A squeegee's front rubber blade is held by a thin steel band with two screws about 285 mm apart on each side, and the band bulges between them. This part holds it near the middle of such a gap. The squeegee's bar is 8 mm thick. Take its top as datum: the band reaches from 8 to 39 mm below it, and only rubber is lower. The band's exposed face is hollow, with a radius of 742.5 mm, and stands 3.5 mm in front of the bar's edge.

A star knob with an M8 stud, 14 mm long, screws into the bar 19 mm behind the band's exposed face, and a mechanic should be able to undo it by hand. The blade's drag pushes the band with about 50 N. Detergent and dirty water are constant. We need 800 a year.

A bent strip does the job: one leg lies on the bar under the knob, and the other hangs down in front of the band. Detergent and water decide for stainless steel 304, cut by laser and bent once.

The sheet is 3 mm and the strip 24 mm wide. With 50 N at its tip the hanging leg carries about 1.85 N m, or 51 MPa. It ends 34 mm below the bar's top, so it covers 26 mm of the band and stays 5 mm above the band's lower edge.

The band is hollow and the leg flat, so the leg touches with its two edges. Over 24 mm the hollow is 0.1 mm deep, and the leg sits that much back from the band's middle. The bend's inside radius of 3 mm clears the bar's edge. A 9 mm hole takes the M8 stud, which still passes right through the bar's thickness.

CAD program (build123d, mm):

```python
"""Blade clamp."""

import functools
import math
from build123d import *

CLEARANCE = {3: 3.4, 4: 4.5, 5: 5.5, 6: 6.6, 8: 9, 10: 11}
BAR_Z = 54
BAR_WALL_Z = 15
CLAMP_T = 3
Z = Vector(0, 0, 1)
CUT = Mode.SUBTRACT


def sin(degrees):
    return math.sin(math.radians(degrees))


def tan(degrees):
    return math.tan(math.radians(degrees))


def side_plane(y):
    """Sketch in x and z; it extrudes toward -y."""
    return Plane.XZ.offset(-y)


def level(z):
    return Plane.XY.offset(z)


def outline(corners, radius=0):
    """A face through corners (u, v) or (u, v, corner radius)."""
    points, runs = [Vector(c[0], c[1]) for c in corners], []
    for k, corner in enumerate(corners):
        r, p = corner[2] if len(corner) > 2 else radius, points[k]
        back, on = (points[k - 1] - p).normalized(), (points[(k + 1) % len(points)] - p).normalized()
        half = back.get_angle(on) / 2
        runs.append((p + back * (r / tan(half)), p + (back + on).normalized() * (r / sin(half) - r), p + on * (r / tan(half))) if r else (p,))
    edges = []
    for run, after in zip(runs, runs[1:] + runs[:1]):
        if len(run) > 1:
            edges.append(Edge.make_three_point_arc(*run))
        if (after[0] - run[-1]).length > 1e-6:
            edges.append(Edge.make_line(run[-1], after[0]))
    face = Face(Wire(edges))
    return face if face.normal_at().Z > 0 else -face


def slab(plane, corners, depth, radius=0, mode=Mode.ADD):
    """Feature: a sketch on a plane, extruded."""
    extrude(plane * outline(corners, radius), amount=depth, dir=plane.z_dir, mode=mode)


def holes(plane, spots, d, depth):
    """Feature: holes from a plane into the piece behind it."""
    add([Solid.make_cylinder(d / 2, depth, Plane(plane.from_local_coords(s), z_dir=-plane.z_dir)) for s in spots], mode=CUT)


def bent(points, t, radius=None):
    """The section of a bent sheet: points follow one face, and the metal lies to the left."""
    radius, points, near, far = radius or t, [Vector(*p) for p in points], [], []
    for k, p in enumerate(points):
        a, b = (p - points[k - 1] if k else points[1] - p).normalized(), (points[k + 1] - p if k < len(points) - 1 else p - points[k - 1]).normalized()
        q, turn = p + Z.cross(a + b) * (t / (1 + a.dot(b))), a.cross(b).Z
        near.append((p.X, p.Y, (radius + t * (turn > 0)) * (abs(turn) > 1e-6)))
        far.append((q.X, q.Y, (radius + t * (turn < 0)) * (abs(turn) > 1e-6)))
    return near + far[::-1]


CLAMP_KNOB_X = 19


@functools.cache
def make_blade_clamp():
    """It presses the front band against its blade."""
    with BuildPart() as clamp:
        slab(side_plane(12), bent([(CLAMP_KNOB_X + 11, CLAMP_T), (-CLAMP_T, CLAMP_T), (-CLAMP_T, BAR_WALL_Z + 5 - BAR_Z)], CLAMP_T), 24)
        holes(level(CLAMP_T), [(CLAMP_KNOB_X, 0)], CLEARANCE[8], CLAMP_T)
    return clamp.part


result = make_blade_clamp()
```
